Dust and damp air are drawn through a mower's control box, and a plastic cover protects the circuit board on its floor. The joint between cover and floor has to be sealed.

- The cover's rim is flat, 3.5 mm wide, 105 × 145 mm outside and 98 × 138 mm inside. Its corners have radii of 5.5 mm outside and 2 mm inside.
- The floor is flat painted sheet.
- Pillars in the cover set the gap between rim and floor to 2 mm. Four M3 screws hold it, and they must not be overloaded by the seal.
- No leads pass through this joint.
- The cover comes off for service, and the seal should come with it.
- -10 to 40 °C, and warmer beside the electronics.
- 300 a year.

Four M3 screws at the corners of a plastic cover can't press a solid rubber ring evenly, so the seal is soft closed-cell foam. It is 3 mm thick and is squeezed to the 2 mm gap. A third of its height is enough to follow small waves in sheet and rim, and the force on the screws stays low.

The ring has exactly the rim's outline. Wider foam would fold under the edge, and a narrower strip would be hard to place on 3.5 mm.

It is cut as one closed ring, because four strips would leave a leak at each corner. A steel-rule die cuts window and outline in one stroke, and such a die is cheap enough for 300 a year. One face is self-adhesive and sticks to the cover, so the gasket lifts off with it.

CAD program (build123d, mm):

```python
"""Cover gasket."""

import math
from build123d import *

def sin(degrees):
    return math.sin(math.radians(degrees))


def cos(degrees):
    return math.cos(math.radians(degrees))


BOARD = (96, 136, 1.6)
CAP_RIM = 3.5
CAP_CORNER = 2
CAP_ROOM = 1
GASKET_T = 3


def outline(*corners):
    """A closed sketch through corners (x, y) or (x, y, fillet radius)."""
    spots, runs = [Vector(c[0], c[1]) for c in corners], []
    for k, corner in enumerate(corners):
        here, radius = spots[k], corner[2] if len(corner) > 2 else 0
        back, on = (spots[k - 1] - here).normalized(), (spots[(k + 1) % len(spots)] - here).normalized()
        half = back.get_angle(on) / 2
        reach = radius * cos(half) / sin(half)
        runs.append((here + back * reach, here + (back + on).normalized() * (radius / sin(half) - radius), here + on * reach) if radius else (here,))
    with BuildSketch() as sketch:
        with BuildLine():
            for run, following in zip(runs, runs[1:] + runs[:1]):
                if len(run) == 3:
                    ThreePointArc(*run)
                if (run[-1] - following[0]).length > 1e-6:
                    Line(run[-1], following[0])
        make_face()
    return sketch.sketch


def pad(x0, x1, y0, y1, radius=0):
    return outline((x0, y0, radius), (x1, y0, radius), (x1, y1, radius), (x0, y1, radius))


def round_board(grow):
    """The inside of the board's cover in plan, grown by so much."""
    x, y = (size / 2 + CAP_ROOM + grow for size in BOARD[:2])
    return pad(-x, x, -y, y, CAP_CORNER + grow)


with BuildPart() as gasket:
    extrude(round_board(CAP_RIM), GASKET_T)
    extrude(round_board(0), GASKET_T, mode=Mode.SUBTRACT)

result = gasket.part
```
